Design the rocker beam that joins a drive wheel and a rear castor. One part must serve both sides; 400 a year, indoors. Datum: pivot axis and beam's mid-plane.

- Pivot: 12 mm pin, two bushes 14 mm outside with 1 mm flanges, two 0.5 mm shims, in a 41.2 mm fork. Swing ±4°.
- Wheel axle: 130 ahead, at pivot height, 17 mm with flats 14 apart, under a 38 × 50 clamp plate (four M6, 20 × 32). Tyre 64 outboard.
- Castor plate: underside 30 above, four M6 on a 20 mm square, centred 46 behind. Swivel 112 behind, 44 outboard; the 75 mm wheel trails 30, centre 32.5 below.
- Damper foot: underside 12 above, two M5 from below, 24 apart, 84.3 ahead, 8.65 outboard.
- Stops: 12.7 mm sleeve 178 ahead; buffer 217 ahead, tip 15 above.
- Load: 620 N at the tyre over bumps.

A reamed bore, an axle seat and several levels in one piece call for milling, here from 6061-T6 flat bar. The beam is 38 mm wide, which leaves 0.2 mm of end play in the fork, and 292 mm long.

It is 28 mm deep between pivot and axle, rises at the rear to the castor plate, and thins to 15.3 mm ahead of the axle, so that it can swing up to the buffer. The axle lies in a 17.1 mm slot. The face beside it is 0.3 mm below the upper flat, so the clamp grips the axle and not the arm.

The castor's wheel would strike the rear lower corner, so 20 mm is cut off there at 45°. Damper holes on both sides make one arm serve left and right.

A 26 × 44 mm pocket saves mass. There, 64 N m of bending and 40 N m of twist give about 90 MPa, counted as an open channel; the alloy yields at about 240.

CAD program (CadQuery, mm):

```python
"""Suspension arm. The origin lies on the pivot's axis; the drive wheel lies at +y, and the castor's carrier is screwed on the riser at -y. In the robot +y points forward."""

import math
import cadquery as cq

SIDES = (-1, 1)  # the robot's left, then its right
CORNERS = [(sx, sy) for sy in SIDES for sx in SIDES]  # the rear pair first
CLEAR = {3: 3.4, 4: 4.5, 5: 5.5, 6: 6.6, 8: 9}  # clearance holes
PITCH = {3: 0.5, 4: 0.7, 5: 0.8, 6: 1, 8: 1.25}
PAN_Z = 100
TRACK = 440
TYRE_D = 140
AXLE_Z = TYRE_D / 2
AXLE_D = 17
AXLE_FLATS = 14
AXLE_SHOULDER = 31.5
BRAKE_L = 13.5
ARM_W, ARM_REACH, ARM_NOSE, ARM_TAIL = 38, 130, 64, 228
ARM_X = TRACK / 2 - AXLE_SHOULDER - BRAKE_L - ARM_W / 2
ARM_TOP, ARM_BOTTOM, ARM_TAIL_TOP, ARM_CORNER = 12, -16, -0.7, 4
ARM_RELIEF = 20  # at 45 degrees under the nose, where the castor's wheel swings by
RISER_FROM, RISER_TOP = 28, PAN_Z - AXLE_Z
CARRIER_SCREWS, CARRIER_THREAD = [(sx * 10, sy * 10 - (ARM_NOSE + RISER_FROM) / 2) for sx, sy in CORNERS], 16
ARM_SEAT = AXLE_FLATS / 2 - 0.3  # the clamp bears on the axle's flat, and clears the arm
ARM_SEAT_FROM, ARM_TAIL_FROM = ARM_REACH - 26, ARM_REACH + 28
ARM_POCKET, ARM_POCKET_Y, ARM_POCKET_FLOOR, BUSH_LEAD = (26, 44, 7), 42, -11, 0.7
AXLE_SLOT = AXLE_D + 0.1
CLAMP_SCREWS = (20, 32)
BUSH_OD = 14
DROOP_Y = 178
SLEEVE_WAY = 18
DAMPER_L = 110
DAMPER_LEAN = 50
SHOULDER_L = 10
DAMPER_FOOT = (12.7, 34, 57.15)
DAMPER_FOOT_SCREWS = 24
DAMPER_LUG_L = 19
POST_X = 190
DECK_POST = 25.4
DAMPER_X = POST_X - DECK_POST / 2 - DAMPER_LUG_L - SHOULDER_L / 2  # inboard of the lug on the post, the foot on the arm and the brake's cable
DAMPER_FOOT_X = DAMPER_X + SHOULDER_L / 2 + DAMPER_FOOT[0] / 2
DAMPER_FOOT_Y = DAMPER_L * math.sin(math.radians(DAMPER_LEAN))  # from the pivot, over which the upper eye stands


def grid(size, at=(0, 0)):
    return [(at[0] + sx * size[0] / 2, at[1] + sy * size[1] / 2) for sx, sy in CORNERS]


def turned(*outline):
    """A solid of revolution about z from (radius, z) corners."""
    return cq.Workplane("XZ").polyline(outline).close().revolve(360, (0, 0, 0), (0, 1, 0))


def blind_thread(d, depth):
    """A tapped hole under z = 0. Its drill goes four pitches deeper."""
    core, floor = (d - PITCH[d]) / 2, -depth - 4 * PITCH[d]
    return turned((0, 0), (d / 2, 0), (d / 2, -depth), (core, -depth), (core, floor), (0, floor - 0.6 * core))


def damper_foot_holes():
    """The foot takes the outboard pair, so that one arm serves either side."""
    return grid((2 * (DAMPER_FOOT_X - ARM_X), DAMPER_FOOT_SCREWS), (0, DAMPER_FOOT_Y))


arm = (
    cq.Workplane("XY", origin=(0, (ARM_TAIL - ARM_NOSE) / 2, ARM_BOTTOM))
    .box(ARM_W, ARM_TAIL + ARM_NOSE, RISER_TOP - ARM_BOTTOM, centered=(True, True, False))
    .edges("|Z")
    .fillet(ARM_CORNER)
)
for start, level in ((-RISER_FROM, ARM_TOP), (ARM_SEAT_FROM, ARM_SEAT), (ARM_TAIL_FROM, ARM_TAIL_TOP)):
    arm = arm.cut(
        cq.Workplane("XY", origin=(0, start, level))
        .box(2 * ARM_W, 2 * ARM_TAIL, ARM_W, centered=(True, False, False))
    )

relief = (
    cq.Workplane("YZ")
    .polyline([(-ARM_NOSE, ARM_BOTTOM), (ARM_RELIEF - ARM_NOSE, ARM_BOTTOM), (-ARM_NOSE, ARM_BOTTOM + ARM_RELIEF)])
    .close()
    .extrude(ARM_W, both=True)
)
axle_slot = (
    cq.Workplane("XY", origin=(0, ARM_REACH, -AXLE_FLATS / 2))
    .box(2 * ARM_W, AXLE_SLOT, ARM_W, centered=(True, True, False))  # the axle's lower flat lies here
)
pocket = (
    cq.Workplane("XY", origin=(0, ARM_POCKET_Y, ARM_POCKET_FLOOR))
    .rect(ARM_POCKET[0], ARM_POCKET[1])
    .extrude(ARM_W)
    .edges("|Z")
    .fillet(ARM_POCKET[2])
)
holes = (
    cq.Workplane("XY", origin=(0, 0, ARM_BOTTOM))
    .pushPoints([(0, DROOP_Y)])
    .circle(SLEEVE_WAY / 2)
    .pushPoints(damper_foot_holes())
    .circle(CLEAR[5] / 2)
    .pushPoints(grid(CLAMP_SCREWS, (0, ARM_REACH)))
    .circle(3)  # M6
    .extrude(RISER_TOP - ARM_BOTTOM)
)
arm = arm.cut(relief).cut(axle_slot).cut(pocket).cut(holes)

for x, y in CARRIER_SCREWS:
    arm = arm.cut(blind_thread(6, CARRIER_THREAD).translate((x, y, RISER_TOP)))

r, end = BUSH_OD / 2, ARM_W / 2  # 14 H7, with a lead-in for each bush
bore = turned((0, -end), (r + BUSH_LEAD, -end), (r, BUSH_LEAD - end), (r, end - BUSH_LEAD), (r + BUSH_LEAD, end), (0, end))
arm = arm.cut(bore.rotate((0, 0, 0), (0, 1, 0), 90))

result = arm
```
